- A polished stainless tube, 45 mm across, slides through a stainless gland that seals water at 12 bar. This part closes the gland and keeps seal and guides in.
- Datum: the gland's outer end face, which is 70 mm across.
- Inward from it: an M62 × 1.5 thread from 4 to 24 mm, then a 55 mm bore from 30 mm. The last guide ring ends 35 mm in.
- The seal must not be squeezed endways, however hard the part is tightened.
- A wiper, 53 mm outside and 5 mm thick, belongs at the outer end.
- The boom's roof is 36 mm from the tube's axis. The boom runs on 110 mm outward past the datum.
- Water pushes outward with 0.94 kN.
- Brigade workshops replace the seal. 10 a year.

Stainless threads tend to seize in stainless, and a hard ring could score the polished tube. Phosphor bronze avoids both, so I turn the part from bronze tube.

A 70 mm flange, 8 mm thick, seats on the gland's end and stops the tightening. From there a 54.8 mm nose reaches 34 mm in and ends 1 mm short of the guide ring. A nose that just met the ring would leave no play: in ordinary turning the lengths of nose, rings and gland can add up to 1 mm too much, and the nose would then squeeze the seal before the flange seats. With 1 mm of play it holds the stack in place without squeezing the seal. The M62 × 1.5 thread is 18 mm long, ample for 0.94 kN.

The 45.6 mm bore leaves 0.3 mm round the tube, so the guides bear the tube and not the bronze. A 53 mm recess, 5 mm deep, takes the wiper. Two 5 mm holes in the face, 61 mm apart, fit a pin spanner. They lie 102 mm inside the boom's mouth, where a flat spanner cannot swing, so it must be a tubular one about 150 mm long, put in once the sliding tube is drawn out. A hexagon would need more room than the 1 mm left under the roof.

CAD program (CadQuery, mm):

```python
"""Retainer. z points outward along the tube; the gland's end face lies at z = 80."""

import cadquery as cq

LEAD_IN = 0.5
SLIDING_TUBE_D = 45
SEAL_D = 55
GLAND_THREAD = 62

# The last guide ring ends at z = 45; the nose stops 1 mm short of it, so that the seal is not squeezed
retainer = (
    cq.Workplane("XY", origin=(0, 0, 46))
    .circle((SEAL_D - 0.2) / 2)
    .extrude(59 - 46)
    .faces(">Z")
    .workplane()
    .circle(GLAND_THREAD / 2)
    .extrude(80 - 59)
    .faces(">Z")
    .workplane()
    .circle(70 / 2)
    .extrude(88 - 80)
    .faces(">Z")
    .workplane()
    .cboreHole(SLIDING_TUBE_D + 0.6, 53, 88 - 83)
)
retainer = retainer.faces("<Z or >Z").edges().chamfer(LEAD_IN)
retainer = (
    retainer.faces(">Z")
    .workplane(origin=(0, 0, 88))
    .pushPoints([(61 / 2, 0), (-61 / 2, 0)])
    .hole(5, 5)
)

result = retainer
```
